- Carries one side of a floating bumper skirt (about 1.5 kg in all) on a shop robot.
- Datum: the robot's middle; x outward, y along the side, in mm.
- Below: two rubber mounts, 15 across, at (203, ±85), each with an M4 thread in its top.
- Above: four plastic lugs of the skirt, with M4 threads at about (219, ±21) and (218, ±75). Each bears on an 8 mm metal flange. The lugs are glued in, so their places vary by some tenths.
- The lugs' screws go in from below, each with a 9 mm washer under its head.
- The skirt's wall is at x = 252. When it is hit, skirt, lugs and this part move inward together by up to 12. Each mount then pulls sideways with up to 60 N.
- Two per robot, 400 a year.

Two mounts have to carry four lugs that don't stand over them, so the part is a flat bar that links both rows. I laser-cut it from 3.04 mm 5052 aluminium. It has no folds, and one piece fits either side.

It runs from x = 194 to 229 and from y = −95 to 95. This puts 9 mm of metal outside the mounts' centres and about 10 mm outside the lugs'.

The holes over the mounts are 4.5 mm, a normal fit for M4. Those for the lugs are 5.5 mm, so each screw can shift 0.75 mm any way to where its lug came to lie. The sideways 60 N acts in the plane of the bar, where it is 35 mm wide and hardly bends.

The model, in CadQuery:

```python
"""Skirt rail."""

import math
import cadquery as cq

WALL = 3
BOND = 0.15
FLANK_LOW = 250
BOW_REACH = 300
SEAM_DRAFT, DRAFTED_BOW = 1.3, 9  # the halves leave their tools from a slight ridge at the seam
SKIRT_LEAD = 5  # the skirt stands so far out from the body above it, and meets an obstacle first
SKIRT_HALF = FLANK_LOW + SKIRT_LEAD
SHELF = 3.04
CLEAR = {3: 3.4, 4: 4.5, 5: 5.5, 6: 6.6, 8: 9}
SKIRT_LUG_HOLE = 32
SKIRT_LUG_Y = (22, 76)
MOUNT_AT = (203, 85)
SKIRT_RAIL = ((194, 229), (-95, 95))


def tan(degrees):
    return math.tan(math.radians(degrees))


def bow(size, u):
    return size * (u / BOW_REACH) ** 2


def ridge(way, y):
    """How far the side of a front or rear half has fallen back from the seam."""
    return way * y * tan(SEAM_DRAFT) + bow(DRAFTED_BOW, y)


def skirt_x(way, y):
    return SKIRT_HALF - ridge(way, y)


def lug_hole(way, y):
    """The hole of a lug that stands square to the skirt's side at y."""
    turn = math.atan((ridge(way, y + 1) - ridge(way, y - 1)) / 2)
    inset = WALL + BOND + SKIRT_LUG_HOLE
    return skirt_x(way, y) - inset * math.cos(turn), y - inset * math.sin(turn)


SKIRT_MOUNTS = [(MOUNT_AT[0], way * MOUNT_AT[1]) for way in (-1, 1)]
SKIRT_HOLES = [lug_hole(way, way * y) for way in (-1, 1) for y in SKIRT_LUG_Y]

(x0, x1), (y0, y1) = SKIRT_RAIL

rail = (
    cq.Workplane("XY")
    .center((x0 + x1) / 2, (y0 + y1) / 2)
    .rect(x1 - x0, y1 - y0)
    .extrude(SHELF)
    .edges("|Z")
    .fillet(4)
)
rail = rail.cut(cq.Workplane("XY").pushPoints(SKIRT_MOUNTS).circle(CLEAR[4] / 2).extrude(SHELF))
rail = rail.cut(
    cq.Workplane("XY").pushPoints(SKIRT_HOLES).circle(CLEAR[5] / 2).extrude(SHELF)
)  # wide, for where the lugs come to lie

result = rail
```
